Three hinges carry a cabinet door of about 40 kg and 1172 mm width, and their M8 x 16 screws need a hold behind a post of 2.75 mm sheet, without anyone reaching in with a spanner. Counted upward from the lowest screw, the six stand in one line at 0, 74, 419, 493, 838 and 912 mm; each passes a 3 mm hinge leaf and the post first, and the post's flat inner face reaches 15.7 mm from that line toward the door and 30.7 mm the other way. The door's weight pulls the top hinge's pin outward with about 275 N, 23 mm beside the screws, and the leaf bears up to 15 mm beyond them; the cabinet stands outdoors, and 600 of these parts are needed a year.

The post's own 2.75 mm would hold only about two turns of an M8 thread, so the threads go into a separate bar behind it. One bar for all six screws keeps them at their pitch and needs no loose nuts.

It is mild steel flat, 25 x 8 mm, sawn to 946 mm, drilled and tapped, then welded inside the post. That leaves 17 mm beyond each end screw. The screws have 16 - 3 - 2.75 = 10.25 mm left behind the post, so they use the full 8 mm of thread, one diameter. The top hinge's leaf pries on its two screws: 275 x 38 / 15 = 700 N, or 350 N each, which is little for M8.

Half the 25 mm width is 12.5 mm, so the bar lies flat and stays 3 mm clear of the post's bend. Standard flat bar needs no other shaping.

The part in CadQuery (millimetres):

```python
"""Hinge bar.

Drawn lying along x, which points up in the cabinet. x = 0 is its lower end, 17 mm below the lowest screw; y = 0 is the face on the post.
"""

import cadquery as cq

BUTTON_SCREW = (8, 16)
SIDES = (-1, 1)
WALL_H = 1415
SILL_H = 136
HEADER_H = 27
HEADER_Z = WALL_H - HEADER_H
DOOR_GAP = 3
DOOR_Z = SILL_H + DOOR_GAP
DOOR_H = HEADER_Z - DOOR_GAP - DOOR_Z
HINGE_H = 108
HINGE_BOLT_Z = 37
HINGE_PITCH = 419
HINGE_ZS = [DOOR_H / 2 + k * HINGE_PITCH for k in (-1, 0, 1)]  # heights on a door count from its lower edge
HINGE_BAR_Z = HINGE_ZS[0] - HINGE_H / 2

# flat bar, tapped for button screws so far from its end
length, width, t = 2 * HINGE_PITCH + HINGE_H, 25, 8
taps = [z + s * HINGE_BOLT_Z - HINGE_BAR_Z for z in HINGE_ZS for s in SIDES]

result = (
    cq.Workplane("XZ")
    .moveTo(length / 2, 0)
    .rect(length, width)
    .pushPoints([(x, 0) for x in taps])
    .circle(BUTTON_SCREW[0] / 2)
    .extrude(-t)
)
```
